Two thin-walled tubes of a trumpet's tuning slide run side by side and must stay parallel, or the slide binds. This piece ties them together partway along.

- Tubes: 13 mm outside diameter, axes parallel and 20 mm apart.
- It is fixed to both tubes after they have been set on a mandrel, and must not push them out of line.
- A hand may squeeze the tubes together with 50 N.
- It is in full view and touched by sweaty hands, so it needs a finish to match the silver instrument.
- 800 a year.

Only 7 mm lies between the tubes, so a short round spool does the job. It is turned from C360 brass bar, then both ends are milled to a 6.5 mm radius to saddle the tubes, and it is silver-plated.

The ends are 7 mm across, which gives the soft solder a curved seat rather than a line. Between them a 4.5 mm radius hollows the spool to a waist of about 4.7 mm. That takes out weight and leaves a flange at each tube, 0.5 mm thick at the tube's crown and thicker at the sides where the saddle wraps round.

The waist is still ample: 50 N on 17 mm² is about 3 MPa. Both saddles run the same way, since the tubes are parallel.

The model, in FreeCAD:

```python
"""Stay."""

from math import sqrt
import FreeCAD as App
import Part
from FreeCAD import Vector

OUTER_D = 13
BOW_R = 10
POST_D = 7
SPOOL_RIM = 0.5
WAIST_R = 3

span = 2 * BOW_R
seat_r = OUTER_D / 2

# Where the hollow between the two flanges starts and ends, and its radius.
foot, head = seat_r + SPOOL_RIM, span - seat_r - SPOOL_RIM
radius = max(WAIST_R, 0.75 * (head - foot))
depth = radius - sqrt(radius**2 - ((head - foot) / 2) ** 2)

post = Part.makeCylinder(POST_D / 2, span)
hollow = Part.makeTorus(
    POST_D / 2 - depth + radius, radius, Vector(0, 0, (foot + head) / 2)
)
piece = post.cut(hollow)

# The seats on the tubes that run along x
copes = [
    Part.makeCylinder(seat_r, 40, Vector(-20, 0, z), Vector(1, 0, 0))
    for z in (0, span)
]

result = piece.cut(copes)
Part.show(result)
```
